This part joins two folding propeller blades to a drone's motor. 400 a year are needed.

Heights are from the motor's top face, and positions from the rotor axis.

- Motor: a 12 mm pilot stands 4 mm high; four M5 threads at (±12, ±12).
- Blades: each swings 100° either way on an M8 bolt at y = ±47. The root is 14 mm thick, with a 19 mm radius round the bolt, and lies between 30 mm plastic washers.
- A steel bush round each bolt stands on this part and carries a cover plate 16.7 mm above the blade seat. The bolts must clamp the bushes tight.
- The cover needs support against tilting between the blades.
- At 2,300 rpm each blade pulls outward with about 5 kN. It also lifts with up to 245 N.
- Outdoors, in water and detergent.

Two blades pull against each other through this piece, so it is one straight bar across the axis: 42 mm wide, 136 mm long and 8 mm thick. At the 12 mm pilot bore, 30 × 8 = 240 mm² remains. The full 5 kN, drawn straight through it, gives 21 MPa. The blades pull above the bar, so the cover must share the load at the bolts' upper ends; without it the bar would also bend.

7075 gives strong threads for the M8 bolts. Each thread is 10 mm long, because a 30 mm round seat stands 2 mm above the bar. A 30 mm bolt through the 5 mm cover fills 30 − 5 − 16.7 = 8.3 mm of it. Only the seat meets the washer, and the blade root clears the rest.

Two posts, 14 × 8 mm, steady the cover. They end 0.1 mm below it, so the bolts tighten on the bushes and not on the posts. Their outer faces are at y = 26, and the blade root comes in to y = 28, which leaves 2 mm with the blade straight and about 1 mm when it is folded by 100°.

It is milled from plate in two set-ups, tumbled and anodised. The bar's ends are rounded to 20 mm.

CAD program (FreeCAD, mm):

```python
"""Prop hub. The motor's top face is at z = 100, and the rotor axis is the z axis."""

import FreeCAD as App
import Part
from FreeCAD import Vector

BELL_TOP = 100
PROP_BOLTS = [(x, y) for x in (-12, 12) for y in (-12, 12)]
BLADE_Y = 47
ROOT_Z = 110
ROOT_T = 14
PILOT_D = 12
BLADE_SEAT = 30
BLADE_WASHER_T = 1
WAVE_GAP = 0.7
COVER_Z = ROOT_Z + ROOT_T + 2 * BLADE_WASHER_T + WAVE_GAP
CLEAR = {3: 3.4, 4: 4.5, 5: 5.5, 6: 6.6, 8: 9}
SIDES = (1, -1)


def block(x0, x1, y0, y1, z0, z1, r):
    box = Part.makeBox(x1 - x0, y1 - y0, z1 - z0, Vector(x0, y0, z0))
    return box.makeFillet(r, [e for e in box.Edges if e.BoundBox.ZLength > 1])


def boss(x, y, z, d, length):
    return Part.makeCylinder(d / 2, length, Vector(x, y, z))


deck = ROOT_Z - 2
part = block(-21, 21, -BLADE_Y - 21, BLADE_Y + 21, BELL_TOP, deck, 20)
added = []
for s in SIDES:
    added.append(boss(0, s * BLADE_Y, deck, BLADE_SEAT, ROOT_Z - deck))
    added.append(block(-7, 7, s * 22 - 4, s * 22 + 4, deck, COVER_Z - 0.1, 3))  # these posts steady the cover
part = part.multiFuse(added).removeSplitter()

holes = [boss(0, s * BLADE_Y, BELL_TOP, 8, ROOT_Z - BELL_TOP) for s in SIDES]
holes.append(boss(0, 0, BELL_TOP, PILOT_D, 10))
holes += [boss(x, y, BELL_TOP, CLEAR[5], 10) for x, y in PROP_BOLTS]
part = part.cut(holes)

result = part
Part.show(result)
```
